Two of these take the charging current on the front of a robotic mower. A station's flat plate slides over each from ahead and presses it down. Datum: the seat the part is held up against, on the line of its two screws; x forward, z up, in mm.

- Seat: two bosses with pilots for 2.9 screws, 14 apart across the mower; a lead's ring terminal goes under one screw
- Cover: window from x = 7 to 49, 39 wide; its roof lies between z = 8.7 and 11.2
- Plate: 30 wide, up to 5 off centre, underside at z = 14.2 ± 2
- The part must survive being pushed flush with the cover, and must not spring out of the window
- 3 A, about 30 V
- Rain, grass juice; several dockings a day
- 40,000 a year

Spring and conductor can be one strip. I stamp it from 0.3 mm beryllium copper, 38 mm wide, age-harden it after bending, and plate it with nickel against rain and grass juice. The width still covers nearly all of a plate that is 5 mm off centre.

The strip lies flat under the seat with two 3.3 mm holes, turns up through the window and arches forward. Its crown stands at z = 17.2, above the highest plate, so it always touches. The front falls away at 26°, and at 46° where the lowest plate meets it, and lets the plate ride up. The tip ends in a small foot that hooks about 2 mm under the window's front edge, so the strip cannot spring out.

I estimate 1.2 N under the highest plate and 36 N when a flat plate presses the strip flush, to be tested. The arch tips forward as it sinks, so that plate ends up bearing on its back, 12.7 mm ahead of the bars that clamp the flat part. The strip is bent hardest at the bars' front edge: 36 N × 12.7 mm / 0.57 mm³ = 802 MPa. Hard-rolled phosphor bronze is less stiff and would see 802 MPa × 110 / 130 = 679 MPa, but it yields at about 550 MPa and would stay bent. So I take beryllium copper, hardened to a yield of at least 1000 MPa.

The sum counts on the full width being held, but from above the two bosses alone would hold the strip only in the middle, and beside them it would lift. So I clamp it between two bars of hard-rolled stainless steel, 38 × 5.5 × 1 mm, with the same two holes as the strip: one bar against the bosses and one against the screw heads. The upper bar sets the flat part 1 mm lower, and the upright is 1 mm longer to make up for it, so the bosses stay as they are. Screws 9.5 mm long still reach 6.4 mm into them past the bars, the strip and a 0.8 mm terminal. The bars are pieces of their own; the model below is the strip.

The part in FreeCAD (millimetres):

```python
"""Charge contact. x = 0 is the strip's rear edge and z = 0 its underside; the brief's datum lies at x = 5, z = 1.3, on top of the 1 mm bar between strip and bosses."""

import math
import FreeCAD as App
import Part
from FreeCAD import Vector

SMALL_CLEAR = 3.3
CONTACT_W = 38
CONTACT_T = 0.3  # beryllium copper, age-hardened after bending
CONTACT_HOLE_X, CONTACT_HOLES_Y = 5, (-7, 7)  # the inner screw also holds the lead's terminal
CONTACT_PATH = [(11, 90, 1.5), (9.4, -64, 3), (1, -52, 38), (1, -50, 3), (0.9, 76, 1.5), (3, 0, 0)]  # flat, bend, inside radius; the foot at the tip lies just under the cover's roof


def polar(r, degrees):
    return Vector(r * math.cos(math.radians(degrees)), 0, r * math.sin(math.radians(degrees)))


def holes(places, d, z0, z1):
    return [Part.makeCylinder(d / 2, z1 - z0, Vector(x, y, z0)) for x, y in places]


def bent_strip(path, t, width):
    """A strip that starts along x with its underside at z = 0; each (flat, bend, inside radius) of the path bends it up."""
    point, heading = Vector(0, -width / 2, t / 2), 0
    lower, upper = [], []
    sides = ((-1, lower), (1, upper))
    for flat, bend, r in path:
        end = point + polar(flat, heading)
        for side, edges in sides:
            offset = polar(side * t / 2, heading + 90)
            edges.append(Part.LineSegment(point + offset, end + offset).toShape())
        point = end
        if bend:
            turn = math.copysign(90, bend)
            centre = point + polar(r + t / 2, heading + turn)
            for side, edges in sides:
                radius = r + t / 2 - side * math.copysign(t / 2, bend)
                start, middle, end = (centre + polar(radius, heading - turn + a) for a in (0, bend / 2, bend))
                edges.append(Part.Arc(start, middle, end).toShape())
            point = centre + polar(r + t / 2, heading - turn + bend)
            heading += bend
    rear = Part.LineSegment(upper[0].Vertexes[0].Point, lower[0].Vertexes[0].Point).toShape()
    tip = Part.LineSegment(lower[-1].Vertexes[-1].Point, upper[-1].Vertexes[-1].Point).toShape()
    profile = Part.Wire([*lower, tip, *reversed(upper), rear])
    return Part.Face(profile).extrude(Vector(0, width, 0))


contact = bent_strip(CONTACT_PATH, CONTACT_T, CONTACT_W)
contact = contact.cut(holes([(CONTACT_HOLE_X, y) for y in CONTACT_HOLES_Y], SMALL_CLEAR, 0, CONTACT_T))

result = contact
Part.show(result)
```
